A drone's ball camera looks out through a round snout, 28 mm across, which is split lengthwise because the ball is made in two halves. A glass window, 26 across and 1 thick, has to be held against the snout's end, with at least 22 mm clear for the lens. From the snout's end as datum, the ball's surface lies about 3.3 back where it meets the snout and falls away outside it. The piece moves with the camera, meets rain and salt air, and is needed 100 times a year.

A ring around the snout can hold the window and tie the two halves together at once. I turn it from 6061-T6 bar and anodise it: it is round throughout, stays true as a thin ring, and resists salt.

The outside is 35 mm and the length 5 mm. A 28.4 mm bore, 3.5 mm deep, slips over the snout with 0.2 mm all round for adhesive. The window takes the last 1 mm of that depth, so the ring grips 2.5 mm of the snout and stops short of the ball's surface.

In front, a lip 1.5 mm thick narrows to a 22 mm opening. It overlaps the 26 mm glass by 2 mm all round, enough for a glue seam that also keeps water out. A 0.8 mm chamfer takes the sharp corner off the front edge.

The model, in CadQuery:

```python
"""Lens bezel. z = 0 is its back face, 2.5 behind the snout's end, and z runs outward to the front.

SNOUT_END and BEZEL_BACK are measured from the ball's centre, where outward is negative.
"""

import cadquery as cq

SNOUT_D, SNOUT_END, LENS_D = 28, -37.5, 22

BEZEL_BACK, WINDOW = -35, 1
BEZEL_OUTSIDE = [(17.5, 0), (17.5, 4.2), (16.7, 5)]
BEZEL_INSIDE = [(SNOUT_D / 2 + 0.2, 0), (SNOUT_D / 2 + 0.2, BEZEL_BACK - SNOUT_END + WINDOW), (LENS_D / 2, BEZEL_BACK - SNOUT_END + WINDOW), (LENS_D / 2, 5)]
profile = BEZEL_OUTSIDE + BEZEL_INSIDE[::-1]

result = cq.Workplane("XZ").polyline(profile).close().revolve(360, (0, 0, 0), (0, 1, 0))
```
